Motors, battery and board of a pool cleaner sit in a sealed box. Design its lid. Heights are from the sealing face, positions from the box's centre.

- The base has a collar 94 × 154 mm (corner radius 19) that rises 3 mm above the sealing face. A 3 mm soft cord lies in a groove just outside it and must be pressed flush.
- Twelve 2.9 mm tapping screws: (±57, 0), (0, ±87), (±57, ±44), (±48.5, ±78.5).
- The contents reach 50.2 mm high.
- A switch magnet passes over the lid at 57.7 mm and must work a reed switch on the board.
- A charging socket with an 8 mm thread goes through the top at (0, −14).
- The lamps on the board must be visible from above.
- Depth 2 m, so 0.02 MPa from outside; chlorinated water at up to 30 °C.

Yearly need: 30,000.

The lamps call for a clear lid and the depth for a tough one, so I mould it in clear polycarbonate. It is a plain dome with 3 mm walls on a 3 mm flange, drawn straight off its core.

The inside fits over the collar with 0.3 mm of play, which centres the lid before any screw goes in. The inside top is 51.7 mm up, 1.5 mm over the contents. The outside top is at 54.7 mm, so the magnet passes 3 mm above it.

Pressure acts on a top about 91 mm wide: 0.5 × 0.02 × 91²/3² = 9 MPa, roughly doubled at the 8.3 mm socket hole. Polycarbonate yields near 60 MPa. The top's outer edge is rounded at 6 mm and the inner at 3 mm, which keeps the wall even round the corner.

The flange measures 123 × 183 mm and has 3.3 mm holes. The mould parts on the sealing face, and the plastic enters at the top.

CAD program (CadQuery, mm):

```python
"""Box cover. The sealing face lies at z = LID_Z = 111.3, not at z = 0."""

import math
import cadquery as cq

DRAFT = 1.0
RIB_DRAFT = 0.6
GAP = 0.3
CLEAR_D = 3.2
SOCKET_AT = (0, -14)
BOX_HALF = (45, 75)
BOX_R = 17
BOX_WALL = 3
BOX_TOP = 166
GROOVE_Z = 109
GROOVE = (2, 5.8)
SQUEEZED = 2.3
FLANGE = 16.5
RIM_SCREW = 12
SIDES = (1, -1)
LID_Z = GROOVE_Z + SQUEEZED


def tan(angle):
    return math.tan(math.radians(angle))


def polar(r, angle):
    return r * math.cos(math.radians(angle)), r * math.sin(math.radians(angle))


def four(x, y):
    return [(s * x, e * y) for e in SIDES for s in SIDES]


def post(at, d, z0, z1, draft=RIB_DRAFT):
    """A round boss or hole, d across at z0 and narrowing toward z1."""
    height = abs(z1 - z0)
    return cq.Solid.makeCone(
        d / 2,
        d / 2 - height * tan(draft),
        height,
        cq.Vector(at[0], at[1], z0),
        cq.Vector(0, 0, z1 - z0),
    )


def oblong(half, radius, grow=0.0):
    return (
        cq.Sketch()
        .rect(2 * (half[0] + grow), 2 * (half[1] + grow))
        .vertices()
        .fillet(radius + grow)
    )


def box_pad(grow, z0, z1, draft=DRAFT):
    return (
        cq.Workplane("XY", origin=(0, 0, z0))
        .placeSketch(oblong(BOX_HALF, BOX_R, grow))
        .extrude(z1 - z0, taper=draft)
    )


def rim_screws():
    x, y = (half + RIM_SCREW for half in BOX_HALF)
    corner = [half - BOX_R + d for half, d in zip(BOX_HALF, polar(BOX_R + RIM_SCREW, 45))]
    return [(x, 0), (-x, 0), (0, y), (0, -y), *four(x, 44), *four(*corner)]


def box_dome(wall):
    dome = box_pad(GROOVE[0] + GAP + BOX_WALL - wall, LID_Z - bool(wall), BOX_TOP - wall, 2)
    return dome.faces(">Z").edges().fillet(6 - wall)


cover = (
    box_dome(0)
    .union(box_pad(FLANGE, LID_Z, LID_Z + BOX_WALL))
    .cut(box_dome(BOX_WALL))
    .cut(post(SOCKET_AT, 8.3, BOX_TOP, BOX_TOP - BOX_WALL))
)
for at in rim_screws():
    cover = cover.cut(post(at, CLEAR_D + 0.1, LID_Z + BOX_WALL, LID_Z))

result = cover
```
